In a three-phase 50 Hz transformer core, this upright carries the flux of the middle phase between two yokes.
- The yokes are 165 high and 455 apart. Each has a 90° notch whose point lies on its middle line
- The coil's tube leaves a round space of 176, flattened to 165 from front to back
- Each turn of the coils must give 7.7 V at no more than 1.7 T
- Unloaded loss: at most 140 W in this part
- The coil is slid over it from above, before the top yoke is laced in, and is then wedged against its sides
- No bolt may pass through it; the clamps sit on the yokes
- Hot mineral oil
- Required: 600 a year

7.7 V a turn at 1.67 T needs 7.7 / (4.44 x 50 x 1.67) = 0.0208 m², or 208 cm² of steel, inside a round tube.

A square section would waste much of that circle. I stack strips of six widths, from 165 down to 65, to a depth of 160. The steps fit a circle of 174 and fill 217 cm², of which about 96% is steel.

The strip is grain-oriented, 0.27 thick, with the grain along the limb. Thin sheets keep eddy currents small. Some 87 kg at an estimated 1.4 W/kg lose 122 W, to be tested.

Grain-oriented steel carries flux well only along its grain, so both ends are cut to a point at 45° and fit the yokes' notches. The limb is 620 long from point to point and 455 at its edges. The sheets are laid singly and overlap the yokes' sheets in steps, which bridges the joint. There are no holes to narrow the section.

The part in CadQuery (millimetres):

```python
"""Middle limb."""

import cadquery as cq

WINDOW_H = 455
PACKETS = [(165, 54), (155, 78), (140, 103), (120, 126), (95, 145), (65, 160)]  # width of the strips, depth of the stack
YOKE_H, CORE_DEPTH = PACKETS[0][0], PACKETS[-1][1]
YOKE_OFFSET = (WINDOW_H + YOKE_H) / 2
CLAMP_L = 960


def stepped(points, section):
    """Packets of strip, stacked along y, with that mitred outline; section is the plane across the strips."""
    # Drawn solid and butted; the sheets are laid singly and overlap in steps at each mitre
    piece = cq.Workplane(section)
    for width, depth in PACKETS:
        piece = piece.union(cq.Workplane(section).rect(width, depth).extrude(CLAMP_L / 2, both=True))
    outline = cq.Workplane("XZ").polyline(points).close().extrude(CORE_DEPTH, both=True)
    return piece.intersect(outline)


h, tip = YOKE_H, YOKE_OFFSET

result = stepped([(0, -tip), (h, h - tip), (h, tip - h), (0, tip), (-h, tip - h), (-h, h - tip)], "XY")
```
